Grippers from any supplier bolt to this part, the last turning piece of a robot arm. It must offer an ISO 9409-1-25-4-M4 face: rim Ø31.5 h8, recess Ø16 H7, four M4 on Ø25, pin hole Ø4 H7.

Counting forward from the wrist axis, that face lies at 84 mm. A crossed roller bearing with a 25 mm bore, 8 mm wide, sits from 66.5 to 74.5 and is to be pressed on. A lip seal for a 32 mm shaft sits from 77 to 81, its lip near 78. Behind 66.5 come a flat clamp ring and the gear's cup, both open to Ø11, with six M4 clearance holes on Ø17; the cup's floor lies from 60.5 to 63.5. Grease behind the seal must stay in.

Torque peaks at 18 N m and the load is 3 kg. It works indoors and is handled often. We build 300 a year.

Bearing, seal and gear all run on this piece, so its diameters must be true to one another: it is turned from bar. The tool face's recess, pin hole and threads are then cut in one set-up on the mill. The material is stainless 303, because the seal needs a bare, smooth land and a face that is often handled must not rust.

From the back there is a Ø10.98 spigot that centres the gear's cup, a Ø25.01 journal for the pressed bearing, a Ø32 seal land and the Ø31.5 rim. The land ends at 79.3, past the lip, and slopes down to the rim.

The cup's six screws carry 18 / (6 × 0.0085) = 353 N each by friction. Their threaded holes are blind and end about 4 mm short of the recess floor, so no grease finds a way out to the tool. The recess is 4 mm deep. A short line on the face marks zero.

The model, in build123d:

```python
"""Tool flange."""

import math
from types import SimpleNamespace as Sizes
from build123d import *

HAND = 84
LEAD_IN = 0.5
FIT = 0.02  # play of a spigot, taken off the shaft
PITCH = {2: 0.4, 3: 0.5, 4: 0.7, 5: 0.8, 8: 1, 10: 1}  # M8 and M10 are fine threads
POINT = 0.5 / math.tan(math.radians(70))  # a drill's point for each mm of its diameter
SEAL = (32, 42, 4)
CUP = Sizes(outside=50, wide=6, circle=(44, 6), pitch=35.6, deep=18.5, boss=23, bore=11, bolts=(17, 6), m=4, floor=3, seat=45)  # the gear; its cup ends at seat + deep, against the clamp ring
ROLLER = (25, 41, 8)
ROLLER_AT = 66.5
ROLLER_GRIP = 0.01
SEAL_LAND = 79.3
ISO_RIM, ISO_RECESS, ISO_BOLTS, ISO_PIN = 31.5, (16, 4), (25, 4), 4  # ISO 9409-1-25-4-M4
MARK = (1.5, 0.5)


def top(z):
    return Plane.XY.offset(z), Vector(0, 0, 1)


def under(z):
    return Plane.XY.offset(z), Vector(0, 0, -1)


def on(side, points, lift=0):
    """Places on a side, with their Z out of the metal."""
    plane, out = side
    return [Plane(plane.from_local_coords(p) + out * lift, plane.x_dir, out).location for p in points]


def polar(radius, angle, centre=(0, 0)):
    return centre[0] + radius * math.cos(math.radians(angle)), centre[1] + radius * math.sin(math.radians(angle))


def ring(pattern, centre=(0, 0), start=None):
    d, count = pattern
    return [polar(d / 2, (180 / count if start is None else start) + 360 * k / count, centre) for k in range(count)]


def slot(wide, long, centre, angle=0):
    with BuildSketch() as outline:
        with Locations(centre):
            SlotOverall(long, wide, rotation=angle)
    return outline.face()


def turned(profile):
    """A solid about Z from its (radius, z) outline."""
    return Solid.revolve(Face(Wire.make_polygon([(r, 0, z) for r, z in profile])), 360, Axis.Z)


def pocket(side, outlines, depth):
    extrude([side[0] * o for o in outlines], amount=depth, dir=-side[1], mode=Mode.SUBTRACT)


def holes(side, points, profile):
    add([place * turned([(0, 0), *profile]) for place in on(side, points)], mode=Mode.SUBTRACT)


def seat(side, centre, d, depth):
    """A fine-bored seat with a lead-in."""
    holes(side, [centre], [(d / 2 + LEAD_IN, 0), (d / 2, -LEAD_IN), (d / 2, -depth), (0, -depth)])


def raised(side, high):
    return side[0].offset(side[0].z_dir.dot(side[1]) * high), side[1]


def tapped(side, points, m, grip):
    """Threads for screws that go in by grip: the tap goes two pitches further, the drill four."""
    pitch, core = PITCH[m], m - PITCH[m]
    holes(side, points, [(m / 2, 0), (m / 2, -grip - 2 * pitch), (core / 2, -grip - 2 * pitch), (core / 2, -grip - 4 * pitch), (0, -grip - 4 * pitch - POINT * core)])


def reamed(side, points, d, depth):
    """H7 dowel holes with a lead-in."""
    holes(side, points, [(d / 2 + 0.3, 0), (d / 2, -0.3), (d / 2, -depth), (d / 2 - 0.1, -depth), (d / 2 - 0.1, -depth - 1), (0, -depth - 1 - POINT * (d - 0.2))])


def zero_mark(side, centre, long, angle, depth=MARK[1]):
    pocket(raised(side, 1), [slot(MARK[0], long, centre, angle)], 1 + depth)


ROLLER_END = ROLLER_AT + ROLLER[2]
CUP_END = CUP.seat + CUP.deep
JOURNAL = (ROLLER[0] + ROLLER_GRIP) / 2
FLANGE_PROFILE = [(0, CUP_END - 2.5), ((CUP.bore - FIT) / 2 - 0.3, CUP_END - 2.5), ((CUP.bore - FIT) / 2, CUP_END - 2.2), ((CUP.bore - FIT) / 2, ROLLER_AT), (JOURNAL - LEAD_IN, ROLLER_AT),
                  (JOURNAL, ROLLER_AT + LEAD_IN), (JOURNAL, ROLLER_END), (SEAL[0] / 2, ROLLER_END), (SEAL[0] / 2, SEAL_LAND), (ISO_RIM / 2, SEAL_LAND + 0.7), (ISO_RIM / 2, HAND - 0.3), (ISO_RIM / 2 - 0.3, HAND), (0, HAND)]

with BuildPart() as flange:
    add(turned(FLANGE_PROFILE))
    seat(top(HAND), (0, 0), *ISO_RECESS)
    tapped(top(HAND), ring(ISO_BOLTS), 4, 5)
    reamed(top(HAND), [(0, ISO_BOLTS[0] / 2)], ISO_PIN, 5)
    zero_mark(top(HAND), (ISO_BOLTS[0] / 2, 0), 5, 0)
    tapped(under(ROLLER_AT), ring(CUP.bolts), CUP.m, 6)

result = flange.part
```
